- Chamber of a benchtop centrifuge. It must hold 100 ml of spilled sample, is wiped with 70% ethanol, and lets out about 13 l/s of air.
- Datum: spin axis at bench level, heights z in mm, angles from the user's left toward the front.
- The largest rotor sweeps a radius of 144.
- Guard ring: radius 159 to 163. Its top edge, z 253, carries this part, and a gasket presses from above. The ring takes any burst.
- The ring's air slots lie at 19 to 52.5°, z 224 to 245. No straight way may lead from rotor to room.
- Four lugs, 22 wide, are welded outside the ring at 62, 118, 235 and 305°. They stand 3.5 above its edge.
- A 120 motor rises through the floor to z 138. A rubber boot round it grips a circular edge, 160 across, at z 113.
- 3,000 a year.

A chamber that holds spills should have no seam, so it is deep-drawn from 1 mm 304 stainless, which draws well and stands ethanol. The holes are pierced afterwards, because drawing would stretch them.

- The inside radius is 152 mm, 8 mm clear of the largest rotor. That leaves a 6 mm air gap to the ring.
- The bottom corner has a radius of 35 mm, which eases the draw and can be wiped out.
- Near the boot the floor rises by 5 mm. The trough outside holds about π × (129² − 95.5²) × 5 = 118 ml before liquid reaches the joint.
- 32 air holes of 7.5 mm lie in two groups, from −18 to 10° and from 62 to 90°. The wall in front of the ring's slots stays whole.
- The rim flange ends at radius 162.5 mm and rests on the ring. At each lug it is cut back to 161 mm over a width of 30 mm, to clear the welds.

The part in CadQuery (millimetres):

```python
"""Bowl. Here z = 0 is the underside of its floor, 108 above the bench."""

from math import atan2, tan
import cadquery as cq

BOWL_R, BOWL_T, BOWL_FLOOR, BOWL_RIM, BOWL_CORNER, BOWL_FLANGE_R, BOWL_HOLE_R = 152, 1, 108, 253, 35, 162.5, 80
BOWL_STEP, BOWL_STEP_R = 5, (91, 100)  # its floor rises round the hole, so that 120 ml of spill stay off the boot's joint
AIR_HOLES, AIR_HOLE_D = [(start + 4 * k, z) for start in (-18, 62) for k in range(8) for z in (229, 240)], 7.5
RING_R = 159
RING_T = 4
TOP_ANGLES = (62, 118, 235, 305)
LUG_W = 22
LUG_ROOM = 2


def bowl_side(inner, outer, side):
    """One face of the bowl's wall, -1 the outside and 1 the inside: corners (r, z) or (r, z, radius)."""
    half = BOWL_T / 2
    off = side * half
    wall, rim = BOWL_R + half - off, BOWL_RIM - BOWL_FLOOR + half + off
    shift = off * tan(atan2(BOWL_STEP, BOWL_STEP_R[1] - BOWL_STEP_R[0]) / 2)
    return [
        (inner, BOWL_STEP + half + off),
        (BOWL_STEP_R[0] + shift, BOWL_STEP + half + off, 8 + off),
        (BOWL_STEP_R[1] + shift, half + off, 8 - off),
        (wall, half + off, BOWL_CORNER + half - off),
        (wall, rim, 5 + half + off),
        (outer, rim),
    ]


def bowl_section(inner, outer):
    corners = bowl_side(inner, outer, -1) + bowl_side(inner, outer, 1)[::-1]
    points = [c[:2] for c in corners]
    s = cq.Sketch().polygon(points + points[:1])
    for u, v, r in [c for c in corners if len(c) == 3]:
        s = s.reset().vertices(cq.selectors.NearestToPointSelector((u, v, 0))).fillet(r)
    return s.reset()


bowl = (
    cq.Workplane("XZ")
    .placeSketch(bowl_section(BOWL_HOLE_R, BOWL_FLANGE_R))
    .revolve(360, (0, 0, 0), (0, 1, 0))
)

for a, z in AIR_HOLES:
    air_hole = (
        cq.Workplane("YZ", origin=(BOWL_R - 3, 0, z - BOWL_FLOOR))
        .circle(AIR_HOLE_D / 2)
        .extrude(6)
        .rotate((0, 0, 0), (0, 0, 1), a)
    )
    bowl = bowl.cut(air_hole)

# room for the lugs
lug_room = cq.Workplane("XY").box(10, LUG_W + 4 * LUG_ROOM, 10).translate(
    (RING_R + RING_T - LUG_ROOM + 5, 0, BOWL_RIM - BOWL_FLOOR)
)
for a in TOP_ANGLES:
    bowl = bowl.cut(lug_room.rotate((0, 0, 0), (0, 0, 1), a))

result = bowl
```
